In a truck's suspension, two of these levers stand side by side on one hub, 78 mm across, and pass the drive wheel's load to a caster arm. Each pushes a bronze block, 30 mm square and 26 long, whose pin lies 71.2 mm from the hub's axis; the push is 12 kN, square to the line between them, and while the hub swings 2° each way the block slides along that line by about 0.1 mm, plus up to 1.5 mm for welding errors. The caster arm's own shaft, 39 mm across, lies on the same line 126 mm from the hub's axis, each lever has the space from 13 to 40 mm beside the arm's middle, and 200 are needed a year.

The lever has to turn torque into a push without a point contact, so the block works in a slot and bears on a flat face. I laser the lever from 20 mm S355 and mill the slot's side faces. On 30 x 20 mm the 12 kN gives 20 MPa against the bronze.

The slot is 30.1 mm wide for a close slide and 34 long, which leaves 2 mm each way. A laser can't hold 0.1 mm of play through 20 mm plate, and its slightly tapered cut would let the block bear on an edge. So the slot is lasered 29 mm wide, and a 6 mm cutter opens it to 30.1 once both levers are welded to the hub, as the weld is so near that it could pinch a finished slot or set the two out of line; along both side faces its cut runs 3 mm past each end, so that no radius is left in the way of the block's corners. The program doesn't draw these four run-outs yet, and they must be added before the lever is made. The slot's side walls are 20 mm deep. Even if one of them had to carry all 12 kN alone, 20 mm from its root at the end of the run-out, it would see about 181 MPa, and the plate yields at 345.

The arm is 70 mm wide and ends 30 mm past the pin, which leaves 5.5 mm to the caster arm's shaft. Round the hub the plate is a 104 mm disc with a 78.3 mm hole, so it slips on and can be set square before it is welded.

CAD program (build123d, mm):

```python
"""Lever, drawn where it stands in the truck: y runs forward from the tail, z up from the ground.
The hub's axis is at y = 505, z = 200, the caster arm's at y = 435, z = 95; the plate runs from x = 0 to 20."""

import math
from build123d import *

CUT = Mode.SUBTRACT
PIVOT_Y = 505
PIVOT_Z = 200
ARM_Y = 435
ARM_Z = 95
NOSE = 55
LEVER_T = 20
LEVER_BLOCK = (30, 26)
BLOCK_PLAY = 0.1
BLOCK_TRAVEL = 4
LEVER_ANGLE = math.degrees(math.atan2(PIVOT_Z - ARM_Z, PIVOT_Y - ARM_Y))
NOSE_AT = (ARM_Y + NOSE * math.cos(math.radians(LEVER_ANGLE)), ARM_Z + NOSE * math.sin(math.radians(LEVER_ANGLE)))


def holes(d, *points):
    with Locations(*points):
        Circle(d / 2, mode=CUT)


def disc(d, *points):
    with Locations(*points):
        Circle(d / 2)


def block_slot(size, turn=0):
    Rectangle(size[0] + BLOCK_TRAVEL, size[0] + BLOCK_PLAY, rotation=turn, mode=CUT)


with BuildPart() as lever:
    with BuildSketch(Plane.YZ):
        with Locations(Pos(*NOSE_AT) * Rot(0, 0, LEVER_ANGLE)):
            with Locations((20, 0)):
                RectangleRounded(100, 70, 12)
            block_slot(LEVER_BLOCK)
        disc(104, (PIVOT_Y, PIVOT_Z))
        holes(78.3, (PIVOT_Y, PIVOT_Z))
    extrude(amount=LEVER_T)

result = lever.part
```
